This stub carries one side of a tilting camera barrel in its fork and brings two 1.5 mm leads, in a nylon lining 6 mm across and 10 mm long, into the barrel. The other side has the drive. Distances are from the barrel's middle, outwards.

- Barrel: a 10 mm bore from 16.5 mm to its flat side at 23 mm. An M3 set screw crosses the bore at 19 mm to hold the stub.
- Fork: its inner face is at 23.5 mm, followed by an O-ring for a 12 mm shaft at 25.5 mm and a 12 x 18 x 4 ball bearing from 26.5 to 30.5 mm. The bearing's inner ring is 13.9 mm across.
- A cover's floor lies at 34.5 mm. Over the stub a slot in it, 12 mm wide, reaches 35.4 mm, and the leads turn away in that slot.

The stub can go in only from outside, through the bearing. It tilts 90 degrees each way and must keep the barrel centred. Water at 1 bar stands between fork and barrel. Somebody leaning on the head adds 55 N. We build 100 a year.

The leads go through the middle, so the stub is a tube with a 6 mm bore for the lining. It is turned from 303 stainless, because its middle stands in water.

Since it enters through the bearing, it steps down inwards. A 14 mm flange, 1.2 mm thick, stops on the bearing's inner ring. Next comes a 12 mm journal for bearing and fork O-ring, then a 9.97 mm spigot for the barrel. The shoulder between them meets the barrel's flat at 23 mm, and so sets the barrel's place in the fork.

Water could also creep along the spigot. A groove at 21.85 mm, 1.3 mm wide and 0.75 mm deep, takes a 1 mm O-ring there. Further in, a flat 4.4 mm from the centre receives the set screw, which then stops the stub from turning and clamps it in place. It leaves 1.4 mm of wall.

The 55 N load bends the groove's section with only 55 x 6.65 / 45 = 8 N/mm².

The lining starts at the inner end, at 16.8 mm, and stops at 26.8 mm, 4.9 mm short of the outer end. There the leads turn away and twist at every tilt, beside the bare edge of the bore. A sharp edge could cut them, so it is rounded to 0.5 mm. That opens the bore's mouth to 7 mm, well inside the part of the flange that stops on the bearing.

The part in build123d (millimetres):

```python
"""Wire axle."""

from math import acos, cos, degrees, pi, radians, sin, tan
from build123d import *

FINE_GROOVE = (1.3, 0.75)
BEARINGS = B16001, B6903, B7900, B6801, B6803, B6804, B6701, MR106, MR85 = (
    (12, 28, 7), (17, 30, 7), (10, 22, 6), (12, 21, 5), (17, 26, 5), (20, 32, 7), (12, 18, 4), (6, 10, 3), (5, 8, 2))
FORK_W = 61
TILT_M = 0.5
TILT_TEETH = (20, 68, 36)
TILT_GEAR_X = 31.3
TILT_GEAR_W = 3
BARREL_FLATS = 46
CAMERA_ROOM = (33, 38)
STUB_D = 10
STUB_SCREW_X = 19
STUB_FLAT = 4.4
STUB_RING_X = 21.85
Z = Vector(0, 0, 1)
SIDES = (1, -1)
CUT = Mode.SUBTRACT


def polar(r, angle):
    return r * cos(radians(angle)), r * sin(radians(angle))


def frame(origin, z_dir, x_dir=None):
    return Plane(origin=origin, z_dir=z_dir, x_dir=x_dir).location


def revolved(profile, mode=Mode.ADD, arc=360):
    """Turns a profile of (diameter, z) points about Z."""
    with BuildSketch(Plane.XZ, mode=Mode.PRIVATE) as section:
        Polygon(*[(d / 2, z) for d, z in profile], align=None)
    return revolve(section.sketch, Axis.Z, arc, mode=mode)


def sunk(places, way, profile):
    """Holes with a profile of (diameter, depth) points; way points out of the face."""
    points = [(0, 0, -profile[0][1]), *((d / 2, 0, -depth) for d, depth in profile)]
    if profile[-1][0]:
        points.append((0, 0, -profile[-1][1]))
    tool = Solid.revolve(Face(Wire.make_polygon(points)), 360, Axis.Z)
    with Locations(*[frame(p, way) for p in places]):
        add(tool, mode=CUT)


def bored(places, way, d, depth, lead_in=0.0):
    sunk(places, way, [(d + 2 * lead_in, 0), (d, lead_in), (d, depth)] if lead_in else [(d, 0), (d, depth)])


def block(xs, ys, zs, mode=Mode.ADD):
    with Locations((min(xs), min(ys), min(zs))):
        Box(abs(xs[1] - xs[0]), abs(ys[1] - ys[0]), abs(zs[1] - zs[0]), align=Align.MIN, mode=mode)


def ring_groove(d, z, width, depth):
    revolved([(d + 1, z - width / 2), (d - 2 * depth, z - width / 2), (d - 2 * depth, z + width / 2), (d + 1, z + width / 2)], CUT)


def half_tooth(m, teeth, r, backlash):
    """Half the angle that an involute tooth of 20 degrees spans at radius r."""
    involute = lambda a: tan(a) - a
    base = m * teeth / 2 * cos(radians(20))
    return degrees((pi * m / 2 - backlash) / (m * teeth) + involute(radians(20)) - involute(acos(min(base / r, 1))))


def backlash(m):
    return round(0.08 * m + 0.02, 2)


def toothed(m, teeth):
    """The outline of a spur gear, with a tooth on +X."""
    root, tip = m * (teeth / 2 - 1.25), m * (teeth / 2 + 1)
    start = max(root, m * teeth / 2 * cos(radians(20)))
    flank = [(r, half_tooth(m, teeth, r, backlash(m))) for r in (start, (start + tip) / 2, tip)]
    edges = []
    for k in range(teeth):
        at = lambda r, a: polar(r, 360 * k / teeth + a)
        foot = flank[0][1]
        edges += [Edge.make_three_point_arc(*[at(r, s * a) for r, a in flank]) for s in SIDES]
        edges += [Edge.make_line(at(root, s * foot), at(start, s * foot)) for s in SIDES if start > root]
        edges.append(Edge.make_three_point_arc(at(tip, -flank[2][1]), at(tip, 0), at(tip, flank[2][1])))
        edges.append(Edge.make_three_point_arc(at(root, foot), at(root, 180 / teeth), at(root, 360 / teeth - foot)))
    return Face(Wire(edges))


def gear_teeth(m, teeth, z, width):
    extrude(Pos(0, 0, z) * toothed(m, teeth), width, dir=Z)


geared = False

inner, shoulder, face = CAMERA_ROOM[0] / 2 + 0.3, BARREL_FLATS / 2, FORK_W / 2
end = TILT_GEAR_X + TILT_GEAR_W if geared else face + 1.2
spigot, journal = STUB_D - 0.03, B6701[0]
with BuildPart() as p:
    revolved([(6, inner), (spigot - 0.6, inner), (spigot, inner + 0.3), (spigot, shoulder), (journal - 0.6, shoulder), (journal, shoulder + 0.5), (journal, face), (14, face), (14, end), (6, end)])
    if geared:
        gear_teeth(TILT_M, TILT_TEETH[2], TILT_GEAR_X, TILT_GEAR_W)
        bored([(0, 0, end)], Z, 6, end - inner)
    block((STUB_FLAT, STUB_D), (-STUB_D, STUB_D), (inner, STUB_SCREW_X + 1.6), CUT)
    ring_groove(spigot, STUB_RING_X, *FINE_GROOVE)
    # the leads turn and twist beside the bore's outer edge, beyond their lining
    fillet(p.edges().filter_by(GeomType.CIRCLE).group_by(Axis.Z)[-1].sort_by(SortBy.RADIUS)[0], 0.5)

result = p.part
```
